The foot of an outrigger stands on a rubber pad of 180 x 170 mm, 27 mm thick with 18 mm corners, which wears and has to be changed on site. The part is the stiff core that the rubber is moulded on to and by which the pad is held to the foot. The foot's sole is 6 mm thick and has four 6.6 mm holes, 100 mm apart along the pad and 142 mm across, centred on it; only its upper side can be reached with a spanner. The foot carries up to 7.3 kN, wet and on broken concrete. With four feet a machine, 400 are needed a year.

Rubber can't hold a thread, and nuts below the sole couldn't be reached, so the core itself is tapped. It is S355 plate with four M6 threads on the sole's 100 x 142 mm pattern.

Eight millimetres of thickness suit an M6 x 12 screw: after the 6 mm sole, 6 mm of it engage, one full diameter, and the tip stays 2 mm short of the rubber. The threads go right through, so in the mould four screws must fill them over the whole 8 mm, or the rubber flows in and blocks them.

The outline is 172 x 162 mm with 14 mm corners, 4 mm inside the pad all round. The rubber so wraps the edge and keeps steel off the floor and water out of the bond. Below the core 19 mm of rubber remain to wear. The load spreads to 7,300 / 27,900 = 0.26 MPa.

The piece is laser-cut, tapped and zinc plated, and is thrown away with the worn pad.

The model, in CadQuery:

```python
"""Pad backing. The pad is cured round it, and is changed with it."""

import cadquery as cq

PAD_L = 180
PAD_W = 170
PAD_R = 18
PAD_BOLTS = (100, 142)
PAD_LIP, BACKING_T = 4, 8

result = (
    cq.Workplane("XY")
    .rect(PAD_L - 2 * PAD_LIP, PAD_W - 2 * PAD_LIP)
    .extrude(BACKING_T)
    .edges("|Z")
    .fillet(PAD_R - PAD_LIP)
    .pushPoints([(i * PAD_BOLTS[0] / 2, j * PAD_BOLTS[1] / 2) for i in (-1, 1) for j in (-1, 1)])
    .circle(6 / 2)
    .cutThruAll()
)
```
